A robot's swivel needs a mechanical stop that still allows a full turn. A loose piece in the fixed base is tipped from side to side by a lug on the turret. Heights are from its pivot.
- Pivot: a 31.6 mm pin across a pocket 26.5 mm deep.
- Pocket cheeks: 22.6 mm either side of centre at −39 mm, widening to 60.3 mm at +98 mm; they end at +104 mm. The piece must lie on either cheek when tipped 15°.
- Lug: 28 mm wide at +180 mm, 72 mm at +226 mm. The roof beside it is at +222 mm.
- At the drive's peak torque the lug pushes with 31 kN, square to the flank near the tip, without lasting damage. In a full-speed crash the piece may bend and be replaced.
- Dust, no lubrication.
- 800 a year.

The piece is a tapered lever, laser-cut from 25 mm S355 plate. That thickness leaves 0.75 mm of play on each side in the pocket.

It is widest, 66 mm, at 110 mm above the pivot, where it leaves the cheek's support. There the stress is 31,000 × 100 / (25 × 66² / 6) = 171 MPa, about half the yield strength. Above that it narrows to 36 mm at the tip, as the bending moment falls. S355 is ductile, so in a crash it bends before it breaks.

The tip stands at 216 mm. It overlaps the lug and passes 6 mm under the roof when upright. The foot is rounded with 28 mm corners so that it turns freely in the bottom of the pocket.

The 32 mm pivot hole is drilled, giving 0.4 mm of play on the pin, which does no harm in a stop. Tumbling breaks the edges, and paint protects the plate.

The part in build123d (millimetres):

```python
"""Stop dog."""

import math
from collections import namedtuple
from build123d import *

Z = Vector(0, 0, 1)
PITCH = {3: 0.5, 4: 0.7, 5: 0.8, 6: 1, 8: 1.25, 10: 1.5, 12: 1.75, 16: 2, 20: 2.5}
STOCK = 3  # on cast faces that are machined
LEAD_IN = 0.5
PILOT = 5  # height of a spigot that a facing cut leaves standing
RAMP_ANGLE = 20


def up(z):
    return Pos(0, 0, z)


def polar(r, degrees):
    return r * math.cos(math.radians(degrees)), r * math.sin(math.radians(degrees))


def slant(long, degrees):
    return long * math.tan(math.radians(degrees))


def outline(points):
    """A face through (x, y) or (x, y, radius of that corner)."""
    turn = sum(a[0] * b[1] - a[1] * b[0] for a, b in zip(points, points[1:] + points[:1]))
    with BuildSketch(mode=Mode.PRIVATE) as face:
        Polygon(*[p[:2] for p in points[:: 1 if turn > 0 else -1]], align=None)
        for x, y, radius in (p for p in points if len(p) == 3):
            fillet(face.vertices().sort_by_distance((x, y, 0))[0], radius)
    return face.sketch


def oblong(x0, x1, y0, y1, radius):
    return outline([(x0, y0, radius), (x1, y0, radius), (x1, y1, radius), (x0, y1, radius)])


def pear(r0, r1, apart):
    """Two circles on the x axis and their tangents."""
    angle = math.degrees(math.acos((r0 - r1) / apart))
    (x0, y0), (x1, y1) = polar(r0, angle), polar(r1, angle)
    with BuildSketch(mode=Mode.PRIVATE) as face:
        with BuildLine():
            ThreePointArc((x0, y0), (-r0, 0), (x0, -y0))
            Line((x0, -y0), (apart + x1, -y1))
            ThreePointArc((apart + x1, -y1), (apart + r1, 0), (apart + x1, y1))
            Line((apart + x1, y1), (x0, y0))
        make_face()
    return face.sketch


def revolved(points, place=Pos()):
    """The solid of an outline of (radius, z) about the z of place."""
    with BuildPart(mode=Mode.PRIVATE) as solid:
        revolve(Plane.XZ * outline(points), Axis.Z)
    return place * solid.solid()


def rod(d, z0, z1, place=Pos()):
    return place * Solid.make_cylinder(d / 2, z1 - z0, Plane.XY.offset(z0))


def prism(face, z0, z1, place=Pos()):
    return place * Solid.extrude(up(z0) * face.face(), Z * (z1 - z0))


Facing = namedtuple("Facing", "place d open stock island", defaults=(0, STOCK, 0))  # open: the hole already there; island: a spigot left standing
Flat = namedtuple("Flat", "place long wide stock", defaults=(STOCK,))
Drill = namedtuple("Drill", "place d deep")
Ream = namedtuple("Ream", "place d deep")
Tap = namedtuple("Tap", "place d deep pitch", defaults=(0,))
Groove = namedtuple("Groove", "place long wide deep")
FLAT_CORNER = 10


def chips(cut):
    """The solid that a feature takes away."""
    if isinstance(cut, Facing):
        r, over = cut.island / 2, cut.stock + 0.5
        inner = [(0, over + STOCK), (0, PILOT), (r - LEAD_IN, PILOT), (r, PILOT - LEAD_IN)] if r else [(0, over)]
        return revolved([(r, 0), (cut.d / 2, 0), (cut.d / 2, inner[0][1]), *inner], cut.place)
    if isinstance(cut, Flat):
        return prism(oblong(-cut.long / 2, cut.long / 2, -cut.wide / 2, cut.wide / 2, FLAT_CORNER), 0, cut.stock + 0.5, cut.place)
    if isinstance(cut, Groove):
        return prism(pear(cut.wide / 2, cut.wide / 2, cut.long - cut.wide), -cut.deep, 0.5, cut.place * Pos((cut.wide - cut.long) / 2, 0, 0))
    r = cut.d / 2
    if isinstance(cut, Tap):
        pitch = cut.pitch or PITCH[cut.d]
        core, floor = r - pitch / 2, -cut.deep - 2 * pitch
        return revolved([(0, 0), (r, 0), (r, -cut.deep), (core, -cut.deep), (core, floor), (0, floor - 0.36 * core)], cut.place)
    if isinstance(cut, Drill):
        return revolved([(0, 0), (r, 0), (r, -cut.deep), (0, -cut.deep - (0.6 if cut.d > 25 else 0.36) * r)], cut.place)
    if isinstance(cut, Ream):
        return revolved([(0, 0), (r + 0.3, 0), (r, -0.3), (r, -cut.deep), (0, -cut.deep - 0.36 * r)], cut.place)
    if cut.fit:
        wide, long = (slant(cut.ramp, RAMP_ANGLE), cut.ramp) if cut.ramp else (LEAD_IN, LEAD_IN)
        return revolved([(0, 0), (r + wide, 0), (r, -long), (r, -cut.deep), (0, -cut.deep)], cut.place)
    return rod(cut.d, -cut.deep, 0, cut.place)


def machine(cuts):
    add([chips(cut) for cut in cuts], mode=Mode.SUBTRACT, clean=False)


def make_plate(face, thick, holes=(), cuts=()):
    """A flat piece on z = 0; holes are (diameter, points)."""
    with BuildPart() as piece:
        extrude(face, thick)
        for d, points in holes:
            with Locations(*points):
                Hole(d / 2)
        if cuts:
            machine(cuts)
    return piece.part


DOG_THICK = 25
DOG_FOOT, DOG_SHOULDER, DOG_TIP = (30, -30), (33, 110), (18, 216)  # half width, and height over the pivot
STOP_BORE = 32
DOG_HOLES = [Drill(up(DOG_THICK), STOP_BORE, DOG_THICK + 2)]

side = [(*DOG_FOOT, 28), DOG_SHOULDER, (*DOG_TIP, 6)]

result = make_plate(outline(side + [(-x, *rest) for x, *rest in side[::-1]]), DOG_THICK, cuts=DOG_HOLES)
```
